Four lugs on the front posts of an indoor battery cabinet hold its switch panel, which carries a 2.1 kg breaker and is loaded with about 60 N when a hand works the toggle. Each takes one M5 screw from the front, through 2 mm of panel that lies flat against the lug; from that screw's axis the post's inner face is 13 mm to the outside, and a card cage's flange starts 12.5 to the inside. The panel's own flanges pass 16 below the lower screws and 18 above the upper ones. The same lug should fit left and right, top and bottom; 4,000 a year.

Each lug is a small flat plate, welded by one edge to the post. It is 5 mm thick, which gives the M5 screw a thread as long as its diameter, six turns, without a separate nut behind a panel that is reached only from the front.

The plate is 22 wide: 13 from the screw to the post and 9 beyond it, 3.5 short of the card cage. Its 24 of height leave 4 to the panel's lower flange and 6 to the upper. If one lug took the whole 60 N at 13 mm from its weld, 780 N·mm on a section modulus of 100 mm³ would be 8 MPa.

The hole lies at mid-height, so a lug turned over serves the other side. It is laser-cut from S235, which welds readily to the post, then drilled, tapped and tumbled, and powder coated with the frame.

The part in CadQuery (millimetres):

```python
"""Panel lug."""

import cadquery as cq

WIDTH = 600
HALF = WIDTH / 2
POST_W = 36
LUG_W, LUG_H, LUG_T = 22, 24, 5
PANEL_SCREWS = [(s * 251, z) for s in (-1, 1) for z in (98, 272)]

edge = HALF - POST_W - PANEL_SCREWS[-1][0]
lug = (
    cq.Workplane("XZ")
    .moveTo(edge - LUG_W / 2, 0)
    .rect(LUG_W, LUG_H)
    .moveTo(0, 0)
    .circle(5 / 2)  # tapped M5
    .extrude(-LUG_T)
)

result = lug
```
